The filler lid of a drone's spray tank has to close tight each time it is hooked shut by hand. Between the lid and the ring it shuts on there is a seal; design that.
- The ring has a groove 202 x 128 mm over its outer edge, with 31 mm corners, 5 mm wide. Its outer wall is 3 mm high and its inner one 2.4 mm.
- The shut lid brings a rib, 1.5 mm wide at its edge, down to 3.5 mm above the groove's floor, all the way round.
- The tank's pressure stays within 10 mbar either way.
- Finger force has to shut the lid, which may sit a few tenths of a millimetre out of true.
- The seal stays in the ring when the lid opens, and a user can replace it without glue.
- Splashes of crop chemical, sun, and many openings a day.
- 4,000 a year.

At 10 mbar there is little to hold back, but the lid is shut with a finger and isn't perfectly flat. That asks for a soft seal with a long squeeze, and closed-cell foam gives it without soaking up liquid. A solid rubber ring would need far more force for the same travel. The foam is EPDM, which stands sun and water-based spray. Oily concentrates swell it, so their splashes have to be wiped off, and a swollen seal replaced.

The section is a plain rectangle, so the whole ring is die-cut from sheet in one piece, without a joint that could leak. It is 5 mm thick. The lid's rib stops 3.5 mm above the floor and so presses it by 1.5 mm, or 30 %. That leaves enough squeeze where the lid sits a few tenths high.

The band is 5.2 mm wide in a 5 mm groove, and 202.4 x 128.4 mm over its outside, with 31.2 mm corners. The extra 0.2 mm makes the groove grip it, so it needs no glue and can be pulled out by hand.

The part in FreeCAD (millimetres):

```python
"""Lid seal."""

import FreeCAD as App
import Part
from FreeCAD import Vector

SEAL, SEAL_W, SEAL_T = (202.4, 128.4, 31.2), 5.2, 5  # a little wider than its groove, which grips it


def panel(length, width, radius):
    x, y = length / 2, width / 2
    cx, cy = x - radius, y - radius
    up = Vector(0, 0, 1)
    return Part.Face(Part.Wire([
        Part.makeLine(Vector(x, -cy, 0), Vector(x, cy, 0)),
        Part.makeCircle(radius, Vector(cx, cy, 0), up, 0, 90),
        Part.makeLine(Vector(cx, y, 0), Vector(-cx, y, 0)),
        Part.makeCircle(radius, Vector(-cx, cy, 0), up, 90, 180),
        Part.makeLine(Vector(-x, cy, 0), Vector(-x, -cy, 0)),
        Part.makeCircle(radius, Vector(-cx, -cy, 0), up, 180, 270),
        Part.makeLine(Vector(-cx, -y, 0), Vector(cx, -y, 0)),
        Part.makeCircle(radius, Vector(cx, -cy, 0), up, 270, 360),
    ]))


def inset(size, by):
    """A rounded rectangle made smaller all round."""
    return panel(size[0] - 2 * by, size[1] - 2 * by, size[2] - by)


size = SEAL
width = SEAL_W
thick = SEAL_T

band = panel(*size).extrude(Vector(0, 0, thick))
band = band.cut(inset(size, width).extrude(Vector(0, 0, thick)))

result = band
Part.show(result)
```
